Inside each steel port of a water heater hangs a plastic tube that leads water into or out of the tank. This part holds the tube in the port.

Measured down from the port's sealing face:
- Port: recess 15.8 mm across and 2 mm deep, then a bore of 14.2 mm to 16 mm.
- Above: a flat rubber washer, 12 mm inside and 18.5 mm outside, is pressed on the sealing face.
- Tube: polypropylene, 12 mm outside, 9 mm inside, its upper end at 8 mm. The joint must be permanent.
- Waterway: at least the tube's own bore.
- It goes in by hand, at any angle, and must not drop out before the washer is on.
- Drinking water to 65 °C.
- 100,000 a year.

The permanent joint decides the material. Polypropylene can be spin-welded to a polypropylene tube, with no glue in the water, and it moulds cheaply.

A lip 15.6 mm across and 2 mm thick fills the recess and ends flush, so the washer traps it. Until then a short band holds the part: 14.28 mm in the 14.2 mm bore, over 2.8 mm of length. Below the band the outside tapers to 13.9 mm, which makes the start easy by hand.

From 8 mm down to its end at 15 mm the insert is a socket for the tube. It narrows from 12.24 to 12.0 mm, so the tube enters freely and meets the wall as it is spun home. The bore above is at least 10.1 mm, wider than the tube's 9 mm.

The mould's gate leaves a small stub. It sits on a flat cut 0.6 mm into the lip, where it clears the recess at any angle.

CAD program (CadQuery, mm):

```python
"""Tube insert."""

import cadquery as cq

NIPPLE_SEAT = 14.2
RECESS_D = 15.8
RECESS_H = 2
TUBE_D = 12
INSERT_L = 15
INSERT_NECK = 8
INSERT_BORE = 10.4
GATE_SUNK = 0.6  # the insert's gate lies on a flat of its lip, so that the vestige clears the nipple

grip, lip, bore = NIPPLE_SEAT / 2 + 0.04, RECESS_D / 2 - 0.1, INSERT_BORE / 2

# Half section in r and z, to be revolved.
insert = (
    cq.Workplane("XZ")
    .polyline([
        (bore, 0), (lip, 0), (lip - 0.05, -RECESS_H), (grip, -RECESS_H), (grip, -RECESS_H - 2.8), (grip - 0.2, -INSERT_L),
        (TUBE_D / 2 + 0.12, -INSERT_L), (TUBE_D / 2, -INSERT_NECK), (bore - 0.15, -INSERT_NECK),
    ])
    .close()
    .revolve(360, (0, 0, 0), (0, 1, 0))
)
gate_flat = (
    cq.Workplane("XY", origin=(lip - GATE_SUNK, 0, -RECESS_H))
    .box(RECESS_D, RECESS_D, RECESS_H, centered=(False, True, False))
)

result = insert.cut(gate_flat)
```
